A pipette's steel piston is too thin to push directly. Design the piece that carries it and takes the plunger's push. Heights are from the upper end of the return spring, at rest.

- Piston: 1.25 mm across, from -67 to +15 mm, with a groove 0.95 mm across from +10 to +11.5 mm. It must be fixed for good.
- Return spring: 3.8 mm outside, 2.9 mm inside, pushing up with 4.4 to 6.7 N.
- Plunger: a flat hexagonal foot, 5.5 mm across flats, meets the piece at +25.5 mm.
- Housing: 4.7 mm bore at -13 mm, 4.9 mm at 0, opening to 7.6 mm at +7 mm and 7.9 mm at +25 mm.
- Motion: 12.15 mm down, guided by the housing.
- The spring must hang on when the piston is drawn out for washing.
- Steam at 121 °C. 20,000 a year.

Glue or a press fit on a 1.25 mm wire would be the doubtful joint, so I mould the holder round the piston. PVDF closes on 16 mm of it, nearly 13 diameters, and fills the groove as a key.

The lower end has a spigot, 1 mm long and 2.98 mm across, 0.08 mm over the spring's inside. The end coil grips it, and the shoulder above takes the spring's push. The body is 3.7 mm there and widens only with draft, so it dips into the narrow part of the housing with room to spare.

The head is 7.3 mm across, a flat seat for the plunger's foot. It runs with 0.2 to 0.3 mm a side in the wide bore and keeps the piston upright. A cone under it leads it into the housing. Two flats, 6.5 mm apart, keep the gate's stub clear of the bore.

The part in build123d (millimetres):

```python
"""Piston holder. It is moulded on the piston. The return spring grips its spigot, and its head runs in the housing's wide bore, with flats for the gate."""

from math import radians, tan
from build123d import *

DRAFT = 0.5
LEAN = tan(radians(DRAFT))
BASE = (Align.CENTER, Align.CENTER, Align.MIN)
PISTON_D = 1.25
FOOT = 100
ROD_Z = 12.5
SEAL_Z, BUSH_Z, PISTON_Z, HOLDER_Z = 22, 33.5, 20, 87
ORING_BULGED = 1.2
GASKET_H = 2
BUSH_H = 3.5
PISTON_L, PISTON_LEAD, KEY_D, KEY_Z, KEY_L = 82, (0.3, 0.8), 0.95, 77, 1.5
HOLDER_D, GUIDE_D, GUIDE_FLATS, GUIDE_H, GUIDE_LEAD, SPIGOT_L, SPIGOT_GRIP = 3.7, 7.3, 6.5, 3, 1.4, 1, 0.08
GASKET_Z = SEAL_Z + ORING_BULGED
HOLDER_L = FOOT + ROD_Z - HOLDER_Z
RETURN_SPRING = (0.45, 3.8, 50, 73, HOLDER_Z - BUSH_Z - BUSH_H)
SEAL_SPRING = (0.3, 2.8, 11, 12, BUSH_Z - GASKET_Z - GASKET_H)
RETURN_SPIGOT, SEAL_SPIGOT = (outer - 2 * wire + SPIGOT_GRIP for wire, outer, *_ in (RETURN_SPRING, SEAL_SPRING))


def make_piston():
    with BuildPart() as piston:
        Cylinder(PISTON_D / 2, PISTON_L, align=BASE)
        chamfer(piston.edges().sort_by(Axis.Z)[0], *PISTON_LEAD, reference=piston.faces().sort_by(Axis.Z)[0])
        with BuildSketch(Plane.XY.offset(KEY_Z)):  # the groove that keys it in its holder
            Circle(PISTON_D)
            Circle(KEY_D / 2, mode=Mode.SUBTRACT)
        extrude(amount=KEY_L, mode=Mode.SUBTRACT)
    return piston.part


head_z = HOLDER_L - GUIDE_H
with BuildPart() as holder:
    with BuildSketch(Plane.XZ):
        Polygon((0, -SPIGOT_L), (RETURN_SPIGOT / 2, -SPIGOT_L), (RETURN_SPIGOT / 2, 0), (HOLDER_D / 2, 0), (HOLDER_D / 2 + head_z * LEAN, head_z),
                (GUIDE_D / 2, head_z + GUIDE_LEAD), (GUIDE_D / 2, HOLDER_L), (0, HOLDER_L), align=None)
    revolve()
    Box(GUIDE_FLATS, 2 * GUIDE_D, 3 * HOLDER_L, mode=Mode.INTERSECT)
    add(Pos(0, 0, PISTON_Z - HOLDER_Z) * make_piston(), mode=Mode.SUBTRACT)

result = holder.part
```
